Close the back of a feed housing, where a small toothed belt runs, against fingers and chips. All positions are from the spindle's axis, looking at the rear face; "out" is toward the belt.

The housing's face reaches 175 mm out, from 78 mm below the axis to 151 mm above. Above 70 mm height it starts only at 86 mm out, with a 25 mm radius in that inner corner; its outer corners have 12 mm.

A second housing is bolted over the inner part. Its edge is at 69 mm out, undercut 2.4 mm deep as far as 64 mm. The cover must come off without moving that housing.

M4 threads (out, height): 166, 141; 96, 141; 168, 40; 168, −70; 82, −68. We build 300 units a year.

The second housing decides how this cover fits. A screwed inner edge would need that housing off, so the cover slides under it sideways. Its edge goes to 65 mm out: 4 mm under the overhang and 1 mm short of the undercut's end. That edge needs no screws.

The undercut is 2.4 mm deep, so the sheet is 2 mm, which leaves 0.4 mm for powder coating on both faces and for sliding. Flat DC01 is stiff enough with five screws round the other sides and needs no folds.

The rest of the outline follows the housing, so no edge stands proud to catch a hand or chips. The 4.5 mm holes give the M4 screws 0.25 mm all round. Laser cutting makes outline and holes in one pass, without tooling.

The model, in build123d:

```python
"""Feed cover."""

from build123d import *

AXIS_Z = 78
CLEARANCE = {4: 4.5, 5: 5.5, 6: 6.6, 8: 9}
FEED_OUTER_Y, FEED_INNER_Y, FEED_FAR_Y = -175, -86, 66
FEED_TOP_H = 151
NECK_TOP_H = 70
FEED_CORNER = 12
FEED_BLEND = 25
REAR_COVER_T, FEED_COVER_Y = 2, -65
FEED_COVER_SCREWS = [(-166, 141), (-96, 141), (-168, 40), (-168, -70), (-82, -68)]


def corners(sketch, *points):
    return [sketch.vertices().sort_by_distance((*p, 0))[0] for p in points]


def feed_outline():
    points = [(FEED_OUTER_Y, -AXIS_Z), (FEED_FAR_Y, -AXIS_Z), (FEED_FAR_Y, NECK_TOP_H), (FEED_INNER_Y, NECK_TOP_H),
              (FEED_INNER_Y, FEED_TOP_H), (FEED_OUTER_Y, FEED_TOP_H)]
    with BuildSketch() as outline:
        Polygon(*points, align=None)
        fillet(corners(outline, *points[:3], *points[4:]), FEED_CORNER)
        fillet(corners(outline, points[3]), FEED_BLEND)
    return outline.sketch


with BuildPart() as cover:
    with BuildSketch():
        add(feed_outline())
        split(bisect_by=Plane.YZ.offset(FEED_COVER_Y), keep=Keep.BOTTOM)
    extrude(amount=REAR_COVER_T, dir=(0, 0, 1))
    with Locations(*FEED_COVER_SCREWS):
        Hole(CLEARANCE[4] / 2)

result = cover.part
```
